Two folding blades are carried on a drone's motor by this part. Heights are from the motor's top face, sizes from the rotor axis.
- Motor: four M5 threads at (±13, ±12). The shaft's head, 26 mm across and 3 mm high, stands on the face and centres the part.
- Blades: roots 13 mm thick and 36 mm wide, rounded about pivots at ±42 along x. They fold 90° each way, with a 1 mm washer above and below.
- Pivots: bolts with a 10 mm shoulder, 25 mm long, put in from above, with M8 nuts below, which lie in two windows of the motor's top face.
- A 4 mm plate on top holds the bolts' upper ends, and is clamped by the same four M5 screws.
- Each blade pulls outward with about 5 kN at 2,880 rpm; thrust is 320 N and torque up to 26 N m.
- Outdoors; 400 a year.

Blade pull is the main load, and the part must run true, so I mill it in one piece from 7075-T6.

A 7 mm plate, 120 × 36 mm with round ends, lies under the blades and follows their roots. In its middle a boss rises to 22 mm. That leaves 15 mm above the plate, just the 13 mm root and its two washers, and the top plate lies on the boss. The boss is 38 mm long and stays 5 mm clear of the roots, so they can turn.

Hub and top plate share each blade's pull. Beside a pivot the hub has (36 − 10) × 7 = 182 mm², so even the whole 5 kN would make only 27 MPa. The pivot holes are reamed to 10 mm for the shoulders. Below, a 26 mm recess fits the shaft's head. It is 4 mm deep, so the hub sits on the motor's face and not on the head.

The model, in build123d:

```python
"""Hub."""

from collections import namedtuple
from build123d import *

Z = Vector(0, 0, 1)
SIDES = (-1, 1)
BASE = (Align.CENTER, Align.CENTER, Align.MIN)
PITCH = {3: 0.5, 4: 0.7, 5: 0.8, 6: 1, 8: 1.25, 10: 1.5, 12: 1.75}
CLEAR = {3: 3.4, 4: 4.5, 5: 5.5, 6: 6.6, 8: 8.2, 10: 10.5}
SHAFT_HEAD = 26
HUB_L = 120
HUB_W = 36
HUB_T = 7
HUB_BOSS = 38
HUB_BORE = 25
HUB_PILOT = 4
HUB_SCREWS = [(x * 13, y * 12) for x in SIDES for y in SIDES]
BLADE_PIVOT = 42
BLADE_T = 13
WASHER_T = 1
PIVOT_D = 10
HUB_H = HUB_T + BLADE_T + 2 * WASHER_T
Bore = namedtuple("Bore", "at along d depth kind fine", defaults=("plain", None))  # kind: plain, reamed, blind reamed, tapped (through) or blind (tapped); fine: its pitch


def on(at, up=Z):
    """A place whose z points along up."""
    return Plane(Vector(at), z_dir=Vector(up)).location


def rod(at, along, d, length, mode=Mode.ADD):
    with Locations(on(at, along)):
        Cylinder(d / 2, length, align=BASE, mode=mode)


def drill(bores):
    """Cuts the bores. A blind thread runs on for three pitches at its core size, and a dowel's hole for 2 mm."""
    for bore in bores:
        rod(bore.at, bore.along, bore.d, bore.depth, Mode.SUBTRACT)
        if bore.kind == "blind":
            rod(bore.at, bore.along, bore.d - PITCH[bore.d], bore.depth + 3 * PITCH[bore.d], Mode.SUBTRACT)
        elif bore.kind == "blind reamed":
            rod(bore.at, bore.along, bore.d, bore.depth + 1, Mode.SUBTRACT)
            rod(bore.at, bore.along, round(bore.d - 0.3, 1), bore.depth + 2, Mode.SUBTRACT)


HUB_BORES = [Bore((x, y, HUB_H), -Z, CLEAR[5], HUB_H) for x, y in HUB_SCREWS] + [Bore((0, 0, HUB_H), -Z, HUB_BORE, HUB_H)] + [
    Bore((side * BLADE_PIVOT, 0, HUB_T), -Z, PIVOT_D, HUB_T, "reamed") for side in SIDES]


def hub_face():
    with BuildSketch() as sketch:
        SlotOverall(HUB_L, HUB_W)
    return sketch.sketch


with BuildPart() as part:
    extrude(hub_face(), HUB_T)
    Box(HUB_BOSS, HUB_W, HUB_H, align=BASE)
    drill(HUB_BORES + [Bore((0, 0, 0), Z, SHAFT_HEAD, HUB_PILOT)])

result = part.part
```
